At each upper corner of a welded cabinet frame, something must close the hollow post, carry the roof and take a lifting eye.

Requirements:
- The post ends 15 mm below the frame's top. Its end there measures 44 across and 30 front to back over the walls, and must be closed tight.
- The roof is a 1.5 mm sheet with a 13 mm hole over the middle of that area, for an M12 bolt 20 long. The lifting eye uses the same M12 thread.
- The sheet must rest on metal 5 mm above the frame's top, so that its 7 mm foam gasket is squeezed by a set amount.
- A bay weighs up to 500 kg. Assume that two of its four corners carry it: 2.5 kN each.
- Indoor plant room, hosed down at times. 1,200 a year.

One solid block does all three jobs. It is sawn 44 long from S235 flat bar, 30 x 20, and welded onto the post's end, which it closes.

It is 20 thick: 15 fill the space above the post and 5 stand proud. The roof sheet therefore lands on steel and the gasket stops at 5, however hard the bolt is tightened. A loose spacer would do the same, but could be left out.

The M12 thread runs right through, in the middle, and left open it would let hose water into the post. The roof bolt therefore goes in with thread sealant, and again with fresh sealant after each lift. With 15 mm engaged, and half the cylinder counted as metal, lifting shears it at 2,500 / (0.5 x π x 12 x 15) = 9 MPa, which is little for mild steel. The thread is drilled and tapped after welding, so heat and distortion don't shift it, and it is masked when the frame is coated.

The model, in FreeCAD:

```python
"""Roof corner, drawn upside down: z = 0 is the frame's top, and z runs down toward the post."""

import FreeCAD as App
import Part
from FreeCAD import Vector

POST_W = 44
POST_D = 55
RECESS_Y = 25
CORNER_T, CORNER_THREAD = 15, 12
PANEL_GAP = 5

proud = PANEL_GAP
depth = POST_D - RECESS_Y

corner = Part.makeBox(POST_W, depth, CORNER_T + proud, Vector(-POST_W / 2, -depth / 2, -proud))
hole = Part.makeCylinder(CORNER_THREAD / 2, CORNER_T + proud, Vector(0, 0, -proud))  # M12 for roof bolt or lifting eye

result = corner.cut(hole)
Part.show(result)
```
